This wheel drives a rubber track by the lugs on its inside. Distances are from the track's middle plane, outward positive.

- Track: 100 wide, 40 mm pitch. Lugs are 17 high, 43 wide, and taper from 26 to 12 mm along the track.
- One turn must move 800 mm of track. The wheel at the track's other end is Ø250 and guides it with two 17 mm wide rims, whose outer faces lie at ±40.
- The track is slid on from the outside.
- Steel hub: Ø100 flange with its face at -18, then a Ø44.9 boss, 34 long. A Ø32 washer, 6 thick, sits on the boss.
- Six M8 screws on Ø75 enter the hub's flange from outside. Each has a Ø14 steel bush round it.
- Torque 130 N m. Mud, grit, -10 to 45 °C.
- 300 a year, without moulds.

800 mm at 40 mm pitch means 20 teeth. I turn the wheel from an HDPE disc, which shrugs off mud and needs no mould, and mill the gaps.

The teeth are 51 wide. They are open to the outside, so the lugs slide in sideways, and a plain 17 mm disc closes the inner side and guides the track in line with the other wheels. The gaps are 17 wide at the root and nearly 21 deep, so a 17 mm lug never bottoms. Teeth are 7 mm at the tip and almost 16 at the root. All 1,020 N of pull at one tip gives about 10 MPa.

A dish in the inner face, 22 deep, takes the hub's flange. The web between flange and screw washers is 43 thick. Its Ø13.9 holes grip the bushes, each of which pushes with 580 N on 14 × 43 mm, or 1 MPa.

The model, in CadQuery:

```python
"""Sprocket."""

from math import cos, pi, sin
import cadquery as cq

TEETH = 20  # 800 mm of track a turn
IDLER_D = 250
WHEEL_W, DISC_T = 80, 17
RIM_R = 3
RECESS_R = 4
RECESS_EDGE = 1.5
LEAD_IN = 0.5
SPROCKET_D, SPROCKET_FACE = IDLER_D - 0.5, 28
SPROCKET_BACK = -WHEEL_W / 2  # a plain guide disc on the inner side, in line with the free wheels' discs
TOOTH_W = SPROCKET_FACE - SPROCKET_BACK - DISC_T
ROOT_D, ROOT_GAP, ROOT_R = 208, 17, 6.5
TOOTH_TIP = 7
SPROCKET_RECESS = (120, 174)
SPROCKET_DEPTH, BOSS_SUNK = 10, 3
DISH_DEPTH = 22  # for the hub's flange
SPROCKET_BORE, PILOT_D, PILOT_DEPTH = 33, 45, 35
SPROCKET_SCREWS = 6
SPROCKET_PCD = 75
BUSH_D = 14
BUSH_HOLE = BUSH_D - 0.1


def half_section(points):
    """The half section of a round piece from corners (radius, z) or (radius, z, fillet)."""
    corners = [p[:2] for p in points]
    section = cq.Sketch().polygon(corners + corners[:1])
    for r, z, size in (p for p in points if len(p) == 3):
        section = section.reset().vertices(cq.selectors.NearestToPointSelector((r, z, 0))).fillet(size)
    return section.reset()


def recess_section(diameters, face, depth, boss_sunk=0):
    """The ring-shaped recess in a wheel's face at z = face, with both edges broken."""
    inner, outer = (d / 2 for d in diameters)
    up = 1 if face > 0 else -1
    floor, boss, edge = face - up * depth, face - up * boss_sunk, up * RECESS_EDGE
    return half_section([
        (inner - RECESS_EDGE, boss), (inner, boss - edge), (inner, floor, RECESS_R), (outer, floor, RECESS_R),
        (outer, face - edge), (outer + RECESS_EDGE, face), (outer + RECESS_EDGE, face + edge),
        (inner - RECESS_EDGE, face + edge)])


def tooth_gap():
    """Corners of the sprocket's gap on +x, for y > 0: at the root and at the tooth's tip."""
    tip = pi / TEETH - TOOTH_TIP / SPROCKET_D
    return (ROOT_D / 2, ROOT_GAP / 2), (SPROCKET_D / 2 * cos(tip), SPROCKET_D / 2 * sin(tip))


face, back = SPROCKET_FACE, SPROCKET_BACK
floor, boss = back + DISH_DEPTH, face - BOSS_SUNK
(root_x, root_y), (tip_x, tip_y) = tooth_gap()
gap_section = (
    cq.Sketch()
    .polygon([
        (root_x, -root_y), (tip_x, -tip_y), (SPROCKET_D / 2 + 1, -tip_y), (SPROCKET_D / 2 + 1, tip_y),
        (tip_x, tip_y), (root_x, root_y), (root_x, -root_y)])
    .vertices("<X")
    .fillet(ROOT_R)
    .reset()
)
gap = cq.Workplane("XY", origin=(0, 0, face)).placeSketch(gap_section).extrude(-TOOTH_W)
gaps = cq.Workplane("XY").polarArray(0, 0, 360, TEETH).eachpoint(lambda loc: gap.val().moved(loc))

rim = SPROCKET_RECESS[1] / 2
body = (
    cq.Workplane("XZ")
    .placeSketch(half_section([
        (PILOT_D / 2 + LEAD_IN, floor), (rim, floor, RECESS_R), (rim, back + RECESS_EDGE), (rim + RECESS_EDGE, back),
        (SPROCKET_D / 2, back, RIM_R), (SPROCKET_D / 2, face), (rim, face), (rim, boss), (SPROCKET_BORE / 2, boss),
        (SPROCKET_BORE / 2, floor + PILOT_DEPTH), (PILOT_D / 2, floor + PILOT_DEPTH), (PILOT_D / 2, floor + LEAD_IN)]))
    .revolve(360, (0, 0, 0), (0, 1, 0))
)
recess = (
    cq.Workplane("XZ")
    .placeSketch(recess_section(SPROCKET_RECESS, face, SPROCKET_DEPTH, BOSS_SUNK))
    .revolve(360, (0, 0, 0), (0, 1, 0))
)
sprocket = (
    body.cut(recess)
    .cut(gaps)
    .copyWorkplane(cq.Workplane("XY", origin=(0, 0, face)))
    .polarArray(SPROCKET_PCD / 2, 180 / SPROCKET_SCREWS, 360, SPROCKET_SCREWS)
    .hole(BUSH_HOLE)
)

result = sprocket
```
